Please design the right end wall of the grab's frame. It ties two cheeks together, inner faces 108 mm either side of the centre plane, and closes the box between a floor 42 mm below the shell pivots and a top plate 178 mm above them.

A hydraulic barrel of 90 mm diameter passes through, its axis 22 mm to the far side of centre. The axis sits 97 mm above the pivots with the grab open and sinks to 36 mm as it shuts. An oil pipe on the barrel's lower far side reaches 47 mm sideways from the axis. A timing link 20 mm thick also passes, centred 46.5 mm to the near side, sweeping from 93 mm above the pivots to 8 mm below. Both go in from outside through this wall: the cylinder with its valve on, whose lower end passes 6 mm above the floor, and the link with its eyes, 59 mm wide.

The wall carries a G 3/8 bulkhead fitting, 77 mm to the far side and 156 mm above the pivots; a spanner must reach its nut. Expect rubble knocks and hose pull. We need 150 a year.

Barrel and link both sink as the grab shuts, but stay 33 mm above the floor, so their movement alone would allow a closed hole. The cylinder's way in does not: its valve passes only 6 mm above the floor, so the opening has to run out at the bottom. I make the wall an arch in 8 mm S355, laser cut and welded in, with no bends.

The arch has a radius of 52 mm, centred 1 mm below the barrel's highest axis. That leaves 6 mm over the barrel, 7 mm beside it and 5 mm beside its pipe. On the far side a leg 34 mm wide runs down to the floor. On the near side the opening widens past the link, so only a leg 16 mm wide remains along the cheek, ending 50 mm above the pivots. A 20 mm radius rounds that corner of the opening.

The fitting gets a 17 mm hole. Its centre is 31 mm from the cheek and 22 mm from the top plate, which leaves 9 mm over the corners of a 22 mm nut for the spanner's jaw.

CAD program (CadQuery, mm):

```python
"""Right wall, drawn flat: x runs from the centre plane to the far side, and y up from a level 370 below the pivots."""

from math import acos, atan2, cos, degrees, hypot, radians, sin
import cadquery as cq

PIVOT_Z = 370
LEVER_AT = (19, 97)  # cylinder pin, from the pivot: its arm is 97 open and 35.6 shut
CHEEK_Y = 108
CHEEK_TOP = 548
WALL_T = 8
WALL_LEG_Z = 420
WALL_LEG_W = 16
LEG_R = 20
ARCH_R = 52
FLOOR_Z = 320
FLOOR_T = 8
FITTING_Y = 77
FITTING_Z = 526
FITTING_HOLE = 17
CYL_Y = 22


def polar(origin, length, angle):
    return origin[0] + length * cos(radians(angle)), origin[1] + length * sin(radians(angle))


CYL_Z = PIVOT_Z + LEVER_AT[1]

leg_x = WALL_LEG_W - CHEEK_Y
leg = (leg_x + LEG_R, CYL_Z + 10)
arch = (CYL_Y, CYL_Z - 1)

# direction from both arc centres to the straight line that touches the arcs
dx, dy = arch[0] - leg[0], arch[1] - leg[1]
top = degrees(atan2(dy, dx) + acos((LEG_R - ARCH_R) / hypot(dx, dy)))

floor = FLOOR_Z + FLOOR_T
wall = (
    cq.Workplane("XY")
    .moveTo(CHEEK_Y, floor)
    .lineTo(CHEEK_Y, CHEEK_TOP)
    .lineTo(-CHEEK_Y, CHEEK_TOP)
    .lineTo(-CHEEK_Y, WALL_LEG_Z)
    .lineTo(leg_x, WALL_LEG_Z)
    .lineTo(leg_x, leg[1])
    .threePointArc(polar(leg, LEG_R, (180 + top) / 2), polar(leg, LEG_R, top))
    .lineTo(*polar(arch, ARCH_R, top))
    .threePointArc(polar(arch, ARCH_R, top / 2), polar(arch, ARCH_R, 0))
    .lineTo(CYL_Y + ARCH_R, floor)
    .close()
    .moveTo(FITTING_Y, FITTING_Z)
    .circle(FITTING_HOLE / 2)
    .extrude(WALL_T)
)

result = wall
```
